The suction hood of a floor cleaning machine is open at the floor, and air must not leak in along its rear edge. A straight plastic fin, 1.4 mm thick and 322 mm long, points down from that edge: its tip is 9 mm above the floor and its root 17 mm. Design the seal between fin and floor. It drags over tiles and joints in both directions, in water and detergent, and a mechanic should be able to replace it without tools. 3,000 a year.

The seal has the same section all along, so I extrude it in EPDM, which stands detergent, and cut it to 322 mm.

The upper part is a channel that grips the fin. Its slot is 1.1 mm wide on a 1.4 mm fin, so the rubber pinches by 0.3 mm and needs no glue; a worn lip pulls off by hand. The slot is 5 mm deep, with jaws 1.35 mm thick. The channel ends 3 mm below the fin's root, so it seats on the tip and nowhere else.

Below it a single blade runs 7 mm down to the floor, tapering from 1.4 to 1 mm. It is thin enough to bend either way as the machine reverses. The section is symmetrical, so it can't be fitted back to front.

The part in build123d (millimetres):

```python
"""Rear lip. Its length runs along z; x is across it, and y is the height above the floor."""

import math
from build123d import *

FIN, FIN_Z = 1.4, 9  # the fin's thickness, and the height of its tip above the floor
LONG_LIP_X = (-179, 143)
Z = Vector(0, 0, 1)


def both_sides(half):
    """A symmetric outline from its half at +x."""
    return [*half, *[(-p[0], *p[1:]) for p in reversed(half)]]


def outline(points, r=0, inset=0):
    """A polygon with rounded corners (a third number is that corner's own radius), drawn inset all round."""
    spots = [Vector(p[0], p[1]) for p in points]
    hand = math.copysign(1, sum(a.cross(b).Z for a, b in zip(spots, spots[1:] + spots[:1])))
    corners = []
    for k, spot in enumerate(spots):
        a, b = (spot - spots[k - 1]).normalized(), (spots[(k + 1) % len(spots)] - spot).normalized()
        spot += Z.cross(a + b) * (hand * inset / (1 + a.dot(b)))
        radius, turn = points[k][2] if len(points[k]) > 2 else r, math.atan2(a.cross(b).Z, a.dot(b))
        if radius:
            radius = max(radius - inset * hand * math.copysign(1, turn), 0.5)
            leg = radius * abs(math.tan(turn / 2))
            corners.append((spot - a * leg, spot + (b - a).normalized() * (radius / math.cos(turn / 2) - radius), spot + b * leg))
        else:
            corners.append((spot,))
    with BuildSketch() as sketch:
        with BuildLine():
            for before, corner in zip(corners[-1:] + corners, corners):
                if (corner[0] - before[-1]).length > 1e-6:
                    Line(before[-1], corner[0])
                if len(corner) == 3:
                    ThreePointArc(*corner)
        make_face()
    return sketch.face()


def lip_section():
    """A rubber channel that pinches a fin, with a lip that ends on the floor; (across, height above the floor)."""
    outer, jaw = FIN / 2 + 1.2, FIN / 2 - 0.15
    return both_sides([(0.5, 0), (0.7, FIN_Z - 2), (outer, FIN_Z - 1), (outer, FIN_Z + 5), (jaw, FIN_Z + 5), (jaw, FIN_Z)])


ends = LONG_LIP_X

with BuildPart() as p:
    extrude(outline(lip_section()), ends[1] - ends[0], Z)

result = p.part
```
